- Holds a 6 g loudspeaker in its seat inside a toy robot's head. 100,000 are needed a year.
- Datum: the speaker's axis, at the back of its rim; up is positive.
- The speaker is 27 mm across. Its 14 mm magnet stands 2.6 mm out behind the rim, and two solder tags, 1.4 mm square, stand 0.8 mm out, 8.2 mm below the axis and 2 mm either side.
- Two 4.2 mm bosses for 2 mm screws end level with the rim's back, 23.5 mm either side of the axis and 10.5 mm above it.
- The seat's wall round the speaker stops 0.3 mm short of the datum.
- The speaker's two 1 mm wires need a place where a 2.5 mm cable tie can hold them, so that a tug does not reach the tags.

Rim and bosses end at one level, so one plate can bridge them. I make it in ABS, with arms 1.6 mm thick and a thicker ring; moulding gives its holes and outline in one shot with no slides.

A ring 25 mm across bears on the speaker's rim. Its 20 mm opening clears the magnet and leaves the solder tags free, since their outer corners lie about 9.3 mm from the axis. Two arms run from the ring up to the bosses, with 2.2 mm holes for the screws.

The arms are 6.5 mm wide. Between ring and boss there is a free length of arm, and the cable tie goes round it with the wires on top. Under a plate that is flat all over, a rim 0.1 mm under size would lie 0.1 mm loose and could buzz. The first samples should be listened to, but they won't show the spread of 100,000 speakers. So the ring is 2.2 mm thick, 0.3 mm proud of the arms on both faces so that it fits either way round. The screws bend the arms by 0.3 mm, and a rim 0.1 mm under size still leaves 0.2 mm of that. Each arm is free for 11 mm; held flat on its boss and taken as hinged at the ring, it presses with 3.3 N and is strained by 0.6%. The two give about 7 N against the speaker's weight of 0.06 N, so there is plenty left if creep takes half.

The model, in CadQuery:

```python
"""Speaker clamp. About the speaker's middle"""

import math

import cadquery as cq

LEFT, RIGHT = 1, -1  # the robot's own sides, along x
BOARD_CLEAR = 2.2
DIMPLE_X = 23.5
DIMPLE_Z = 203.0
SPEAKER_Z = 192.5
SPEAKER_D = 27.0
MAGNET_D = 14.0
CLAMP_T, STRAP_W = 1.6, 6.5  # thickness and width of the arms, to one of which the wires are tied
RING_PROUD = 0.3  # of the arms, on both faces: the screws bend the arms by this much and press the ring on the rim

ears = [(hand * DIMPLE_X, DIMPLE_Z - SPEAKER_Z) for hand in (LEFT, RIGHT)]
clamp = (  # the ring, drawn as moulded, with the arms unbent
    cq.Workplane("XY", origin=(0, 0, -RING_PROUD))
    .circle(SPEAKER_D / 2 - 1)
    .extrude(CLAMP_T + 2 * RING_PROUD)
)
for x, y in ears:
    arm = (
        cq.Workplane("XY")
        .center(x / 2, y / 2)
        .slot2D(math.hypot(x, y) + STRAP_W, STRAP_W, math.degrees(math.atan2(y, x)))
        .extrude(CLAMP_T)
    )
    clamp = clamp.union(arm)
clamp = clamp.pushPoints(ears).circle(BOARD_CLEAR / 2).cutThruAll()
opening = cq.Workplane("XY").circle(MAGNET_D / 2 + 3).extrude(5, both=True)
clamp = clamp.cut(opening)  # its opening, right through

result = clamp
```
